Each pole of a 200 A switch needs a conductor from its incoming cable to its fixed contact. It lies on a flat thermoset base, which can take screws wherever you want them. x is from the pole's centreline, y from the line end, z from the base's face.

The contact, a copper jaw 25 mm long, bolts to the underside by one M6 screw at (0, 52.5) and is struck by the switch blade at every closing. It hangs through an opening in the base, 25.5 mm wide, from y 39.5 to 65.5. In front of the opening stands a wall, 32 mm wide and 10 mm high, whose near face is at y 35.7. The cable lug sits on an M8 stud at (-24.5, 300), on a face at z 37; its nut is tightened from above, and the cable flexes now and then. A pedestal on the base, 18 x 12 mm, reaches z 33 at (-24.5, 320). Two bosses, 11 mm wide and 4 mm high, stand at (22, 114.5) and (22, 130.5).

Keep current density below 3.5 A/mm². We build 4,500 a year.

A 22 x 4 mm bar of ETP copper has 88 mm². Where a 5.5 mm screw hole crosses the current, 66 mm² remain: 200 / 66 = 3.0 A/mm², inside the limit. The bar is laser-cut from one thickness, folded and tinned for its bolted joints.

From the jaw it runs straight, then steps 24.5 mm to the left at full width and passes clear of the two bosses. At y 274 it rises to the terminal's level, so one piece reaches both heights without a joint.

Three screws hold it down. One sits 22.5 mm behind the jaw's bolt and takes the blade's blow. One is half way along. The third is on the pedestal, just behind the M8 stud, where it resists the nut's torque and the pull of the cable. The stud is pressed into an 8 mm hole, so the nut needs no second spanner.

The part in FreeCAD (millimetres):

```python
"""Line bar. x and y are as in the brief; the base's face is at z 135."""

import math

import FreeCAD as App
import Part
from FreeCAD import Vector

COPPER = 4
CLEAR5 = 5.5
SNUG6 = 6.2
STRAP_WIDE = 22
LANE = -24.5
BASE_TOP = 135
BASE_SPLIT = 328
LINE_JAW_Y = 52.5
BAR_SCREWS, PEDESTAL, TERMINAL_Y, TERMINAL_Z = [(0, 75), (LANE, 190)], (LANE, 320), 300, 172
CHUTE_Y = 26


def level(z):
    return App.Placement(Vector(0, 0, z), App.Rotation())


def side(x):
    """Turns x to y, y to z and z to x."""
    return App.Placement(Vector(x, 0, 0), App.Rotation(Vector(1, 1, 1), 120))


def outline(*corners):
    """A polygon face in XY; a corner is (u, v) or (u, v, radius)."""
    points = [Vector(corner[0], corner[1], 0) for corner in corners]
    starts, ends, arcs = [], [], []
    for i, corner in enumerate(corners):
        p, arc = points[i], None
        start = end = p
        if len(corner) == 3:
            radius = corner[2]
            a = (points[i - 1] - p).normalize()
            b = (points[(i + 1) % len(points)] - p).normalize()
            half_angle = a.getAngle(b) / 2
            setback = radius / math.tan(half_angle)
            start, end = p + a * setback, p + b * setback
            middle = p + (a + b).normalize() * (radius / math.sin(half_angle) - radius)
            arc = Part.Arc(start, middle, end).toShape()
        starts.append(start)
        ends.append(end)
        arcs.append(arc)
    edges = []
    for i, arc in enumerate(arcs):
        edges.append(Part.LineSegment(ends[i - 1], starts[i]).toShape())
        if arc:
            edges.append(arc)
    return Part.Face(Part.Wire(edges))


def plate(place, thick, *corners):
    solid = outline(*corners).extrude(Vector(0, 0, thick))
    solid.Placement = place
    return solid


def holes(z, size, *points, reach=6):
    """Cutters through the sheet that lies within reach of the level."""
    return [Part.makeCylinder(size / 2, 2 * reach, Vector(x, y, z - reach)) for x, y in points]


half, first, riser, top = STRAP_WIDE / 2, CHUTE_Y + 10, TERMINAL_Y - 26, TERMINAL_Z - COPPER
inner, outer = COPPER, 2 * COPPER  # bend radii

bar = plate(level(BASE_TOP), COPPER, (-half, first, 1), (half, first, 1), (half, 100, 10), (LANE + half, 135, 10), (LANE + half, 150),
            (LANE - half, 150), (LANE - half, 128, 10), (-half, 93, 10))
strap = plate(side(LANE - half), STRAP_WIDE,
              (150, BASE_TOP), (riser, BASE_TOP, outer), (riser, top, inner), (BASE_SPLIT, top),
              (BASE_SPLIT, top + COPPER), (riser - COPPER, top + COPPER, outer),
              (riser - COPPER, BASE_TOP + COPPER, inner), (150, BASE_TOP + COPPER))
bar = bar.fuse(strap).removeSplitter()
bar = bar.cut(holes(BASE_TOP, SNUG6, (0, LINE_JAW_Y))
              + holes(BASE_TOP, CLEAR5, *BAR_SCREWS)
              + holes(top, CLEAR5, PEDESTAL)
              + holes(top, 8, (LANE, TERMINAL_Y)))

result = bar
Part.show(result)
```
